A quadcopter's motor must stand on the end of a thin-walled 14 mm carbon tube, and this piece is the upper half of the clamp between them. From the point where the tube and motor axes cross, the motor's 29 mm base lies 11 mm up, with M3 threads 5 mm deep in two diagonal pairs, 16 and 19 mm apart; its shaft end turns 0.4 mm above that face. The lower half has M3 threads on a 25 mm square, the halves stay 0.5 mm apart, and a 2 x 20 mm pin crosses the tube horizontally 12.5 mm from the motor axis. Each clamp screw, with a 5.6 mm head, pulls 200 N; the rotor adds 7 N of lift and 0.15 N m. We need 12 a year.

Acetal is light and kinder to a 0.5 mm tube wall than metal, and a dozen a year are milled from block. Under a clamp screw's head it bears 200 N on 15.5 mm², or 13 MPa.

Four round columns carry the clamp screws, which makes the plan 32 x 32 mm. The flanks between them are hollowed to a 12 mm radius, leaving 2.7 mm beside the tube at the split. The motor's screws enter from below through 6 mm counterbores and bear on a 3.5 mm floor, so an M3x8 reaches 4.5 mm into the motor. The tube then covers their heads, so the motor goes on first. They must be button heads, 1.65 mm high, which clear the tube by 0.3 mm; a 3 mm cap head would strike it. An 8 mm hole opens under the turning shaft end.

The pin's groove has 0.05 mm of play, so that the tube is gripped before the pin. There is a groove at both ends, and the seat fits either way round.

The part in CadQuery (millimetres):

```python
"""Motor seat."""

import math
import cadquery as cq

TUBE_D = 14
M3_CLEAR = 3.4
M3_HEAD_ROOM = 6
LEAD_IN = 0.3
CLAMP_H, CLAMP_PITCH, COLUMN_R, FLANK_R = 22, 25, 3.5, 12
CLAMP_GAP = 0.5                                 # lets the halves squeeze the tube
CLAMP_L = CLAMP_PITCH + 2 * COLUMN_R
FLANK_Y = CLAMP_PITCH / 2 + math.sqrt((FLANK_R + COLUMN_R) ** 2 - (CLAMP_PITCH / 2) ** 2)
FLANK_END = (CLAMP_PITCH / 2 * FLANK_R / (FLANK_R + COLUMN_R), FLANK_Y - (FLANK_Y - CLAMP_PITCH / 2) * FLANK_R / (FLANK_R + COLUMN_R))
COLUMNS = [(sx * CLAMP_PITCH / 2, sy * CLAMP_PITCH / 2) for sx, sy in ((1, 1), (-1, 1), (-1, -1), (1, -1))]
SEAT_FLOOR = 3.5                                # under the heads of the motor screws
SEAT_HOLE = 8                                   # under the motor's shaft and circlip
CROSS_PIN_D = 2
CROSS_PIN_PLAY = 0.05                           # in each half's groove, so that the tube is gripped first
MOTOR_HOLES = [(pitch / 2, angle) for pitch, angle in ((16, 45), (19, 135), (16, 225), (19, 315))]   # the 16 / 19 mm M3 pattern


def turned(angle, point):
    """The point, turned about the upright axis."""
    c, s = math.cos(math.radians(angle)), math.sin(math.radians(angle))
    return (point[0] * c - point[1] * s, point[0] * s + point[1] * c, *point[2:])


MOTOR_SCREWS = [turned(a, (r, 0)) for r, a in MOTOR_HOLES]


def clamp_half(hole):
    """Four round columns and two hollow flanks, above a tube that lies along x."""
    half, (x, y) = CLAMP_PITCH / 2, FLANK_END
    tube = cq.Workplane("YZ").circle(TUBE_D / 2).extrude(CLAMP_L / 2, both=True)
    # a groove for the cross pin at either end
    grooves = (
        cq.Workplane("XZ", origin=(0, 0, CROSS_PIN_PLAY))
        .rarray(CLAMP_PITCH, 1, 2, 1)
        .circle(CROSS_PIN_D / 2)
        .extrude(CLAMP_PITCH / 2, both=True)
    )
    return (
        cq.Workplane("XY", origin=(0, 0, CLAMP_GAP / 2))
        .moveTo(CLAMP_L / 2, 0)
        .lineTo(CLAMP_L / 2, half)
        .threePointArc((half, half + COLUMN_R), (x, y))
        .threePointArc((0, FLANK_Y - FLANK_R), (-x, y))
        .threePointArc((-half, half + COLUMN_R), (-CLAMP_L / 2, half))
        .lineTo(-CLAMP_L / 2, 0)
        .mirrorX()
        .extrude((CLAMP_H - CLAMP_GAP) / 2)
        .faces("<Z").workplane(origin=(0, 0, 0))
        .pushPoints(COLUMNS)
        .cskHole(hole, M3_CLEAR + 2 * LEAD_IN, 90)
        .cut(tube)
        .cut(grooves)
    )


head_room = (
    cq.Workplane("XY")
    .pushPoints(MOTOR_SCREWS)
    .circle(M3_HEAD_ROOM / 2)
    .extrude(CLAMP_H / 2 - SEAT_FLOOR)
)

seat = (
    clamp_half(M3_CLEAR)
    .faces(">Z").workplane(origin=(0, 0, 0))
    .hole(SEAT_HOLE)
    .faces(">Z").workplane(origin=(0, 0, 0))
    .pushPoints(MOTOR_SCREWS)
    .hole(M3_CLEAR)
    .cut(head_room)
)

result = seat
```
